Two work lamps stand on a mower's front cross member and need a roof against branches and falling debris. Measure from the machine's centre line, the member's top and its front face.

- Fasten with two M8 bolts into the member, 98 mm each side of centre and 15 mm behind its front face.
- Cover two lamps that reach from 164 to 252 mm each side and 59 mm up. Front to back they run from 1 mm ahead of the face to 35 mm behind it.
- Carry a slotted 2 mm front plate on each side, welded on later. Under load that plate stands on the bumper below.
- Take a leaning hand, 200 N, on either roof with those plates in place.
- Leave the lamps' outer ends open. Outdoor use; 400 a year.

One folded strip can be both roofs and the mounting between them, which keeps the pair aligned and needs only two bolts. I cut it from 2 mm S235, 52 mm deep, so it covers the lamps from front to back.

The middle lies flat on the frame for 228 mm. On each side the strip rises at about 60 degrees to a roof 80 mm above the frame, which runs from 160 to 280 mm out. That leaves 19 mm over the lamp. The four bends are straight and parallel, which suits the brake.

The strip couldn't carry a hand by itself. A 200 N load at the end, 166 mm from the flat, would give over 900 MPa. The welded front plates must take that load down to the bumper, and the strip's straight front edges give them a line to weld to. Two 9 mm holes take the bolts.

The part in CadQuery (millimetres):

```python
"""Lamp hood. From the middle of its front edge, on the frame."""

from math import atan2, tan
import cadquery as cq

SIDES = (1, -1)  # left, right
THIN = 2
CLEAR = {3: 3.4, 4: 4.5, 5: 5.5, 6: 6.6, 8: 9, 10: 11}  # ISO 273 medium
TUBE_W = 30
FRAME_FRONT = -356
FRONT_Y = FRAME_FRONT + TUBE_W / 2
HOOD_Y, HOOD_W, HOOD_H, HOOD_X, HOOD_BOLT_X = -360, 52, 80, (114, 160, 280), 98


def mirrored(left):
    """A line from right to left, from its left half."""
    return [(-x, z) for x, z in left[::-1]] + left


# Top of strip and hoods, and their underside
shift = THIN * tan(atan2(HOOD_H - THIN, HOOD_X[1] - HOOD_X[0]) / 2)
top = mirrored([(HOOD_X[0], THIN), (HOOD_X[1], HOOD_H), (HOOD_X[2], HOOD_H)])
underside = mirrored([(HOOD_X[0] + shift, 0), (HOOD_X[1] + shift, HOOD_H - THIN), (HOOD_X[2], HOOD_H - THIN)])


def is_bend(edge):
    return abs(edge.Center().x) < HOOD_X[2] - THIN


def is_inside(edge):
    return THIN / 2 < edge.Center().z < HOOD_H - THIN / 2


hood = cq.Workplane("XZ").polyline(top + underside[::-1]).close().extrude(-HOOD_W)

# Bends: inside radius THIN, outside radius twice that
hood = hood.edges("|Y").filter(lambda e: is_bend(e) and is_inside(e)).fillet(THIN)
hood = hood.edges("|Y").filter(lambda e: is_bend(e) and not is_inside(e)).fillet(2 * THIN)

bolt_holes = (
    cq.Workplane("XY")
    .pushPoints([(s * HOOD_BOLT_X, FRONT_Y - HOOD_Y) for s in SIDES])
    .circle(CLEAR[8] / 2)
    .extrude(THIN)
)

result = hood.cut(bolt_holes)
```
